This body tilts between the cheeks of a robot's wrist fork and carries the tool's gearbox. Distances are from the wrist centre; y lies along the tilting axis.

- Fork: 88 mm gap, back wall 92 mm behind. The body enters from the front.
- Tilt gearbox at +y: output face at y 30, 62 mm across, eight M5 threads on 46, 4 mm dowel. Its fixed 74 mm case reaches in to y 34. Peak 107 N m.
- At -y: a bearing of 78 mm outside diameter from y -41 to -31, and a 72 mm lip seal from -30 to -22.
- Tool gearbox: seat 70 mm below centre, 56 mm spigot 20 deep, 80 mm flange, 12 M4 screws on 71.
- Zero mark: with the tool gearbox facing forward, a 6 mm gauge pin lies in a notch of the +y cheek, 59 mm above the tilting axis, and enters the body.
- Mitre gears inside run in grease, which must be filled and drained. O-rings in the tilt gearbox's output face, outside its screws, and on the tool gearbox's spigot keep it in. The body turns over, so it can't have a vent.
- Light; no hard tooling; 300 yearly.

The body is housing and grease tank in one, so it is a single casting with few openings. A356 keeps the wrist light, and sand moulds suit the volume. It is a drum of 144 mm diameter and 82 mm width, which leaves 3 mm to each cheek and 20 mm behind, with 9 mm walls.

The tilt gearbox's output meets a 9 mm web. Its eight M5 screws go in from inside, through the seal's side: their heads span 54.5 mm and the smallest bore there is 66. At about 10 kN each and a friction of 0.1 they hold 8 × 10 × 0.1 × 23 = 184 N m, against 107.

A 78 mm recess clears the gearbox's fixed case by 2 mm all round. An 80 mm nose takes the tool gearbox, and its bore has a ramp for the O-ring. Two M6 ports in the rim fill and drain the grease, and are plugged.

The part in CadQuery (millimetres):

```python
"""Tilt body."""

import math
import cadquery as cq

DRAFT = 1
STOCK = 3
LEAD = 0.5
PRESS = 0.02
RAMP_WIDTH, RAMP_ANGLE = 1.2, 30  # lead-in of a bore that an O-ring enters
SMALL_DOWEL = (4, 10)  # one clocks each link on the next
SLOT_PLAY, SLOT_FLOAT = 0.02, 1  # beside a close pilot a dowel enters a radial slot, this much wider and longer, so that the two don't fight
MASTER_PIN = 6
PITCH = {2.5: 0.45, 3: 0.5, 4: 0.7, 5: 0.8, 6: 1, 8: 1.25, 10: 1.5, 12: 1.75, 16: 2}
CLEAR = {2.5: 2.9, 3: 3.4, 4: 4.5, 5: 5.5, 6: 6.6, 8: 9, 10: 11, 12: 13.5, 16: 18}
DOWN = (0, 0, -1)
NEAR = (0, -1, 0)
FAR = (0, 1, 0)


def facing(way, x=0, y=0, z=0):
    return cq.Plane((x, y, z), (1, 0, 0), way)


def ring(circle, count, start=0):
    return [(circle / 2 * math.cos(a), circle / 2 * math.sin(a)) for a in (math.radians(start + 360 * k / count) for k in range(count))]


def radial(d, angle):
    """The plane that touches a cylinder about the Y axis, looking outward."""
    x, z = math.cos(math.radians(angle)), math.sin(math.radians(angle))
    return cq.Plane((d / 2 * x, 0, d / 2 * z), (0, 1, 0), (x, 0, z))


# Heights count from the flange's seat toward the output.
TILT_REDUCER = dict(flange=8, body=74, out_d=62, out=30, out_circle=46, out_count=8)
FLANGE_REDUCER = dict(od=80, circle=71, count=12, screw=4, body=56, depth=20)
TILT_SEAL = (58, 72, 8)
TILT_BEARING = (60, 78, 10)
FORK_FLOOR = 52
TILT_D, TILT_Y, TILT_EDGE, TILT_WALL, NOSE_Z = 144, 41, 20, 9, -70
TILT_OUTPUT_Y, TILT_WEB, TILT_DATUM = FORK_FLOOR + TILT_REDUCER["flange"] - TILT_REDUCER["out"], 9, 20  # the datum bore lines up both seats
TILT_SEAL_Y, TILT_BOSS, TILT_BOSS_Y = TILT_Y - TILT_BEARING[2] - 1, 86, 19  # the seal's back, and the boss inside that holds it
MARK_5_R = 59


def disc(face, d, height, draft=0):
    return cq.Workplane(face).circle(d / 2).extrude(height, taper=draft)


def drill(face, spots, d, depth):
    """Threads are drawn at their major diameter."""
    return cq.Workplane(face).pushPoints(spots).circle(d / 2).extrude(-depth)


def lead_ins(steps, sealed=None):
    """For each step: its diameter, where it starts and ends, and the width of its chamfer, which needs a ledge for the tool."""
    before = [(math.inf, 0), *steps]
    return [(d, top, depth, RAMP_WIDTH if d == sealed else LEAD if wider - d >= 12 else 0) for (wider, top), (d, depth) in zip(before, steps)]


def bore(face, steps, sealed=None):
    """A stepped bore: (diameter, depth from the face) for each step; sealed: the diameter that an O-ring enters."""
    section = [(0, 0)]
    for d, top, depth, lead in lead_ins(steps, sealed):
        length = lead / math.tan(math.radians(RAMP_ANGLE)) if d == sealed else lead
        section += [(d / 2 + lead, -top), (d / 2, -top - length), (d / 2, -depth)] if lead else [(d / 2, -top), (d / 2, -depth)]
    section.append((0, -steps[-1][1]))
    half = cq.Plane(face.origin, face.xDir, face.yDir * -1)
    return cq.Workplane(half).polyline(section).close().revolve(360, (0, 0, 0), (0, 1, 0))


floor = TILT_OUTPUT_Y - TILT_WEB
nose = facing(DOWN, z=NOSE_Z)

# the room inside, with the output's web, the seal's boss and the nose left standing
core = (
    disc(facing(FAR, y=-floor - 2), TILT_D - 2 * TILT_WALL, 2 * (floor + 2))
    .edges("%CIRCLE").fillet(12)
    .cut(disc(facing(FAR, y=floor), TILT_REDUCER["out_d"], 2))
    .cut(disc(facing(FAR, y=-floor - 3), TILT_BOSS + 2, floor + 3 - TILT_BOSS_Y, draft=10))
    .cut(cq.Workplane("XY", origin=(0, 0, NOSE_Z + FLANGE_REDUCER["depth"] + 2)).rect(140, 120).extrude(-52))
)

tilt = (
    disc(facing(FAR), TILT_D, TILT_Y, DRAFT)
    .faces(">Y").edges().fillet(TILT_EDGE)
    .mirror("XZ", union=True)
    .union(disc(facing(DOWN, z=-30), FLANGE_REDUCER["od"], -30 - NOSE_Z))
    .cut(cq.Workplane("XY", origin=(0, 0, NOSE_Z)).rect(120, 120).extrude(-30))
    .cut(core)
    .cut(disc(facing(DOWN, z=-40), FLANGE_REDUCER["body"] - 6, 50))
)

# seats of the tilt reducer, of the bearing with its seal, and of the flange reducer
tilt = (
    tilt
    .cut(bore(facing(FAR, y=TILT_Y), [
        (TILT_REDUCER["body"] + 4, TILT_Y - TILT_OUTPUT_Y - 3),
        (TILT_REDUCER["out_d"], TILT_Y - TILT_OUTPUT_Y),
        (TILT_DATUM, TILT_Y - TILT_OUTPUT_Y + TILT_WEB + STOCK + 1),
    ]))
    .cut(bore(facing(NEAR, y=-TILT_Y), [
        (TILT_BEARING[1] - PRESS, TILT_BEARING[2]),
        (TILT_SEAL[1], TILT_Y - TILT_SEAL_Y + TILT_SEAL[2]),
        (TILT_SEAL[1] - 6, TILT_Y - TILT_BOSS_Y + 1),
    ]))
    .cut(bore(nose, [(FLANGE_REDUCER["body"], FLANGE_REDUCER["depth"] + 2)], FLANGE_REDUCER["body"]))
)

# screws into the tilt reducer's output
tilt = tilt.cut(drill(facing(NEAR, y=floor), ring(TILT_REDUCER["out_circle"], TILT_REDUCER["out_count"]), CLEAR[5], TILT_WEB))

# blind threads in the nose: the tap drill runs on for three pitches
nose_spots = ring(FLANGE_REDUCER["circle"], FLANGE_REDUCER["count"])
screw = FLANGE_REDUCER["screw"]
tilt = tilt.cut(drill(nose, nose_spots, screw, 10))
tilt = tilt.cut(drill(nose, nose_spots, round(screw - PITCH[screw], 1), 10 + 3 * PITCH[screw]))

# a dowel's slot between two screws of the output: it points at the axis
dowel_angle = -540 / TILT_REDUCER["out_count"]
tilt = tilt.cut(
    cq.Workplane(facing(FAR, y=TILT_OUTPUT_Y))
    .pushPoints(ring(TILT_REDUCER["out_circle"], 1, dowel_angle))
    .slot2D(SMALL_DOWEL[0] + SLOT_FLOAT, SMALL_DOWEL[0] + SLOT_PLAY, dowel_angle)
    .extrude(-(SMALL_DOWEL[1] / 2 + 0.5))
)

mark = facing(FAR, -MARK_5_R, TILT_Y)
tilt = tilt.cut(drill(mark, [(0, 0)], 10, 4.5))  # a spot face on the rounded edge, where the drill would walk
tilt = tilt.cut(drill(mark, [(0, 0)], MASTER_PIN, 13))

for angle in (95, 0):  # filler and drain
    tilt = tilt.cut(drill(radial(TILT_D, angle), [(0, 0)], 6, TILT_WALL + 1))

result = tilt
```
